The toilet's pedal has to rise unaided. Measured at the pad, 186 mm from the pedal's axis, we want at least 30 N at rest and no more than 80 N after the full 27.5° of travel.

Sizes from the axis, and sideways from the lever's inner face, in mm: a fixed tube, 32 across, surrounds the axis. There is 24.3 of free length on it beside the lever. A pin on the lever, 10 across and 18 long, lies 48 ahead of the axis and 21.3 above it at rest, and moves down with the pedal. For the reaction there is a hole in the base, parallel to the axis, 19.5 behind it and 88 below; it is 5.8 wide at its mouth, 32 from the lever's face.

The place is damp. Yearly need: 40,000.

The tube invites a torsion spring round it, which pushes the lever directly and needs no links. It is bent from one length of 5 mm spring steel wire and zinc coated.

A coil of 39 mean diameter and 3.27 turns takes 23.3 of the 24.3 free length. With the flex of leg and arm the working length is about 445, so the rate is 206,000 × 30.7/445 = 14.2 N m per radian. Wound up by 26 degrees at rest it gives 6.4 N m, or 35 N at the pad; at 53.5 degrees it gives 13.3 N m, or 71 N. The wire then sees 32 × 13,300/(π × 5³) = 1,080 MPa, which calls for a high-tensile grade of drawn spring wire; its life is to be tested.

The pedal winds the coil tighter. Its inside shrinks from 34 to about 33, still free of the tube.

One end runs down as a leg and turns into a 14 mm tang in the hole. The other is a straight arm, 54 long, that passes under the lever's pin.

The model shows the spring as fitted, with the pedal at rest. Made to that shape it would give no force there. It has to be made with its arm turned up by a further 26 degrees, and its coil with 3.2 turns of 39.8 mean diameter.

The model, in CadQuery:

```python
"""Return spring, as fitted and wound up with the pedal at rest.
The origin is on the pedal's axis, 21.3 from the lever's inner face. X points to the rear, Y up and Z toward the lever."""

from math import cos, radians, sin
import cadquery as cq

Y = cq.Vector(0, 1, 0)
Z = cq.Vector(0, 0, 1)
AXIS_Z = 116
PLATE_Z = 25
WIRE = 5
COIL_R = 19.5
COIL_PITCH = 5.6
COILS = 3
ARM_SLOPE = 7
ARM_L = 54
TANG_L, TANG_R, TANG_Z = 14, 10, PLATE_Z + 3
COIL_TURN, LEG_L = COILS * 360 + 90 + ARM_SLOPE, AXIS_Z - TANG_Z - TANG_R


def polar(r, angle):
    return cq.Vector(r * cos(radians(angle)), r * sin(radians(angle)), 0)


def spring_path():
    """The wire of the return spring: a tang in the pedestal's socket, a leg, the coil, and an arm under the lever's pin."""
    coil = cq.Wire.makeHelix(COIL_PITCH, COIL_PITCH * COIL_TURN / 360, COIL_R).Edges()[0]
    start, end = coil.startPoint(), coil.endPoint()
    knee = start - Y * LEG_L
    heel = knee - (Y + Z) * TANG_R
    return [
        cq.Edge.makeLine(heel - Z * TANG_L, heel),
        cq.Edge.makeTangentArc(heel, Z, knee),
        cq.Edge.makeLine(knee, start),
        coil,
        cq.Edge.makeLine(end, end - polar(ARM_L, ARM_SLOPE)),
    ]


def make_return_spring():
    edges = spring_path()
    path = cq.Wire.assembleEdges(edges)
    return (
        cq.Workplane("XY", origin=edges[0].startPoint().toTuple())
        .circle(WIRE / 2)
        .sweep(path, transition="transformed")
    )


result = make_return_spring()
```
